A motor's holding brake grips a thin disc. This hub ties that disc to the shaft, yet lets it slide a little along the axis. Distances run rearward from the shaft shoulder against which the hub sits.

- Shaft: 12.036 mm journal, 14 mm shoulder, 4 × 4 × 8 mm key seated 2.5 mm deep and centred at 4.5 mm.
- Disc: stainless steel, 1.2 mm thick, with a 17.06 mm square hole; it lies from 7.0 to 8.2 mm and is pushed on from the rear, unseen.
- A fixed wall with a 22.7 mm hole ends at 2.8 mm. The hub should leave little room there for lining dust to pass toward the magnets.
- A fixed plate with a 24 mm bore follows, to 5.6 mm.
- The next moving part starts at 9.6 mm.
- Torque: up to 1.9 N·m, reversing. 10,000 a year.

The hub has two jobs along its 9 mm: a round collar in front and a square behind.

The collar is 21.5 mm across and 4.5 mm long. It fills the wall's hole to within about 0.6 mm all round, which leaves dust little room. The square is 17 mm across flats, so the disc slides with 0.06 mm of play. Its rear edges have 0.7 mm lead-ins that start at 8.3 mm, just behind the disc, and guide it on.

The square is turned so that a corner, not a flat, lies over the keyway. The keyway reaches 7.8 mm from the axis. Under a flat only 0.7 mm of metal would remain; under the corner the thinnest wall is about 1.6 mm, and only along the lead-in does it taper, to 0.9 mm at the rear face.

The bore is 12 mm for a press fit, with the key as a positive drive. 42CrMo4 takes the press stress and the disc's thin edges, about 72 N on each flat. The hub is turned and reamed, then milled square, broached and blackened.

The part in build123d (millimetres):

```python
"""Brake hub."""

from build123d import *

LEAD_IN = 0.5
BREAK = 0.3
HUB_BORE = 12
HUB_D = 21.5
HUB_FLATS = 17
HUB_L = 9
HUB_COLLAR = 4.5
HUB_KEYWAY = 7.8
HUB_LEAD_IN = 0.7
HUB_KEY = (4, 8, 2.5)


def section(*points):
    """A half section through (r, z) points, to revolve about z."""
    with BuildSketch(Plane.XZ) as sketch:
        with BuildLine():
            Polyline(*points, close=True)
        make_face()
    return sketch.sketch


def ring_section(bore, outside, length, inner=0.0, outer=0.0):
    """The half section of a ring, with chamfers at the bore and at the rim."""
    a, b = bore / 2, outside / 2
    corners = [(a, inner), (a + inner, 0), (b - outer, 0), (b, outer), (b, length - outer), (b - outer, length), (a + inner, length), (a, length - inner)]
    return section(*dict.fromkeys(corners))


with BuildPart() as hub:
    revolve(ring_section(HUB_BORE, HUB_D, HUB_L, BREAK, LEAD_IN), Axis.Z)
    with BuildSketch(Plane.XZ.rotated((0, 0, 45))) as flat:  # each flat ends in a lead-in for the disc
        Polygon((HUB_FLATS / 2, HUB_COLLAR), (HUB_D, HUB_COLLAR), (HUB_D, HUB_L), (HUB_FLATS / 2 - HUB_LEAD_IN, HUB_L),
                (HUB_FLATS / 2, HUB_L - HUB_LEAD_IN), align=None)
    for k in range(4):
        extrude(Rot(0, 0, 90 * k) * flat.sketch, HUB_D, both=True, mode=Mode.SUBTRACT)
    Box(HUB_KEYWAY, HUB_KEY[0], HUB_L, align=(Align.MIN, Align.CENTER, Align.MIN), mode=Mode.SUBTRACT)

result = hub.part
```
